A skate wheel runs free in the fork of a small robot, on a bolt thinner than its bearings' bores. A pair of these parts, one from each side, makes up the difference. Datum: the wheel's mid-plane.

- Bearings: two of 8 mm bore and 7 mm width, outer faces 10 mm from the datum. The inner rings are 12.5 mm across; the outer rings must stay free.
- Bolt: M6, tightened to about 1 kN.
- Fork: inner faces 16 mm from the datum on each side.
- Tightening the nut must not load the bearings sideways or pull the fork's legs together.
- The wheel takes knocks of 105 N.
- Push in and pull out by hand; indoor use.
- 600 a year.

If the nut's force ran through the bearings, it would pinch them. So the two sleeves meet in the middle of the wheel, and the force runs from leg to leg through them alone.

Each is 16 mm long: 10.2 mm of 7.99 mm diameter, which slides into the bearing, and a 5.8 mm collar. The collar starts 0.2 mm outside the bearing's face, so the wheel keeps a little side play. At 11 mm across it can touch only the inner ring.

The bore is 6.1 mm for the bolt. That leaves a thin wall, and a 0.3 mm chamfer thins the meeting face to about 14 mm². At 1 kN it carries 73 MPa. Aluminium 6061-T6 yields near 275 MPa; a plastic sleeve would creep and let the nut go slack. Turning from bar gives bore, fit and collar true to each other.

CAD program (OpenSCAD, mm):

```openscad
// Axle sleeve. Adapts a 608 bearing to the M6 bolt; two meet in the wheel's middle, so that the nut can't pinch the bearings

$fn = 96;

LEAD_IN = 0.3;
WHEEL_W = 20;
PLAY = 0.4;
FORK_W = 41;
FORK_LEG_T = 4.5;
FORK_GAP = FORK_W - 2 * FORK_LEG_T;
SLEEVE_D = 7.99;
SLEEVE_BORE = 6.1;
SLEEVE_COLLAR_D = 11;
SLEEVE_L = (WHEEL_W + PLAY) / 2;
SLEEVE_COLLAR_L = FORK_GAP / 2 - SLEEVE_L;

module sleeve() {
    top = SLEEVE_L + SLEEVE_COLLAR_L;
    rotate_extrude()
        polygon([
            [SLEEVE_BORE / 2, 0],
            [SLEEVE_D / 2 - LEAD_IN, 0],
            [SLEEVE_D / 2, LEAD_IN],
            [SLEEVE_D / 2, SLEEVE_L],
            [SLEEVE_COLLAR_D / 2, SLEEVE_L],
            [SLEEVE_COLLAR_D / 2, top - LEAD_IN],
            [SLEEVE_COLLAR_D / 2 - LEAD_IN, top],
            [SLEEVE_BORE / 2, top]
        ]);
}

sleeve();
```
